A classroom robot needs a raised platform for its control board, above two gearmotors. Take the base plate's top under mid-axle as datum, x rearward, y right, z up, in mm.

Four pillars end at z 27.9, at (-7, ±19.5) and (45.5, ±12), each tapped M3. The board stands on 3 mm posts with M3 screws from above, at x -13.2 and 53.2, y -27 and 37. The motors reach z 26.3, and their outer faces are at y ±48.2. Their shafts leave sideways at x 0, z 15, into wheel hubs 9.6 across that begin at y ±50. The tyres begin at y ±54, and the base plate ends at y ±50 beside them. A finger presses the board's switch with 2.5 N at (52.5, -6.5). Build 1,000 a year, for dry rooms.

The loads are light, so 1 mm aluminium is enough: laser cut, folded on a brake and powder coated. A moulded deck would need a tool for only 1,000 a year.

The top is 76 × 100 mm and rests on the pillars, 1.6 mm above the motors. Four legs fold down at the corners and stand on the base plate. Their inner faces pass the motors by 0.8 mm, and their outer faces clear the tyres by 4 mm. Between x -8 and 36 the sides stay open, because a wall there would cut through the shafts and touch the hubs.

The bends have a 1 mm inside radius and end 2 mm in from the side. Slits 2.6 mm deep beside each leg let it fold while the top between the legs stays flat.

The board's screws need a thread that 1 mm sheet can't give, so their holes are 4.25 mm, +0.08/-0, for pressed-in M3 nuts. The usual nut's shank measures up to 4.22 mm, so a 4.2 mm hole would be up to 0.02 mm too small. These four holes, and a ring 7 mm across round each on the underside, are masked during coating: powder 0.06 mm thick would close a hole to 4.13 mm. The pillar holes are plain, 3.4 mm. Two more holes in the top and two in each rear leg are left free.

CAD program (CadQuery, mm):

```python
"""Deck. A bridge of sheet on four straight legs, which come down outside the drives; z = 0 is the plate that they stand on."""

import cadquery as cq

M3_HOLE = 3.4
CLINCH_HOLE = 4.25  # for M3 self-clinching nuts, +0.08/-0, masked from the powder
NUT_H = 2.4
WASHER_T = 0.5
WASHER_NUT_H = WASHER_T + NUT_H
PILLAR_L = 25
DECK_T, DECK_BEND = 1, 1  # the corner is round
DECK_FRONT, DECK_REAR, DECK_HALF = -18, 58, 50
DECK_H = WASHER_NUT_H + PILLAR_L + DECK_T
LEGS = [(DECK_FRONT, -8), (36, DECK_REAR)]
RELIEF_W, RELIEF_L = 1, 2.6  # slits beside the legs
PILLARS = [(x, s * y) for x, y in ((-7, 19.5), (45.5, 12)) for s in (-1, 1)]  # their screws' heads lie between the control board's pins
CLINCH_EDGE = 4.8  # the least that a clinch nut's middle keeps from the sheet's edge
POSTS_X = (DECK_FRONT + CLINCH_EDGE, DECK_REAR - CLINCH_EDGE)
CORNER_HOLES = [(x, -42) for x in POSTS_X]  # on the right the board's posts stand in their stead
LEG_HOLE_D, LEG_HOLE_X, LEG_HOLES_Z = 2.7, 52.3, (8, 21)
CONTROL_Y = 5
CONTROL_HOLES = [(x, s * 32) for x in POSTS_X for s in (-1, 1)]

deck = (
    cq.Workplane("XY", origin=(DECK_FRONT, 0, 0))
    .box(DECK_REAR - DECK_FRONT, 2 * DECK_HALF, DECK_H, centered=(False, True, False))
    .edges("|X and >Z")
    .fillet(DECK_BEND + DECK_T)
    .faces("<Z or |X")
    .shell(-DECK_T)
)

start, end = LEGS[0][1], LEGS[1][0]
opening = cq.Workplane("XY", origin=(start, 0, 0)).box(
    end - start, 2 * DECK_HALF, DECK_H, centered=(False, True, False)
)  # the sides are open at the axle
middle = (
    cq.Workplane("XY", origin=((start + end) / 2, 0, DECK_H))
    .rect(end - start, 2 * DECK_HALF)
    .extrude(-DECK_T)
    .rarray(end - start - RELIEF_W, 2 * DECK_HALF, 2, 2)
    .rect(RELIEF_W, 2 * RELIEF_L)
    .cutThruAll()
)
deck = deck.cut(opening).union(middle)

deck = (
    deck.faces(">Z")
    .workplane(origin=(0, 0, DECK_H))
    .pushPoints(CORNER_HOLES + PILLARS)
    .hole(M3_HOLE, 2 * DECK_T)
    .pushPoints([(x, CONTROL_Y + y) for x, y in CONTROL_HOLES])
    .hole(CLINCH_HOLE, 2 * DECK_T)
)
leg_holes = (
    cq.Workplane("XZ")
    .pushPoints([(LEG_HOLE_X, z) for z in LEG_HOLES_Z])
    .circle(LEG_HOLE_D / 2)
    .extrude(DECK_HALF + DECK_T, both=True)
)

result = deck.cut(leg_holes)
```
